A pair of angular contact bearings carries the output of a robot reducer, and their preload depends on one gap of nominally 1 mm, between the inner ring of the rear bearing and the flat 98 mm rim behind it. This piece fills that gap round a 90.025 mm seat and has to be brought to a slightly different thickness for each reducer. It stays clamped, sees up to 3.9 kN of thrust and 882 N m of tilting besides the preload, lies in grease, and is needed 12,000 times a year.

Only the thickness matters here, so the shape stays a plain flat ring that can be ground on both faces. It is 98 mm outside, flush with the rim, and 90.5 mm inside, which slips over the seat with 0.24 mm a side.

The ring's area is about 1,110 mm², so 3.9 kN presses on it with only 3.5 MPa, and 882 N m would add at most 35 MPa at its edge. C45 needs no hardening for that. At this number it pays to blank the rings from strip with stock on the faces, then grind each to the thickness measured for its reducer, 1 mm nominal.

The part in FreeCAD (millimetres):

```python
"""Main shim."""

import FreeCAD as App
import Part
from FreeCAD import Vector

SHIM_BORE = 90.5
SHIM_T = 1
HOLD_D = 98

shim = Part.makeCylinder(HOLD_D / 2, SHIM_T)
shim = shim.cut(Part.makeCylinder(SHIM_BORE / 2, SHIM_T))

result = shim
Part.show(result)
```
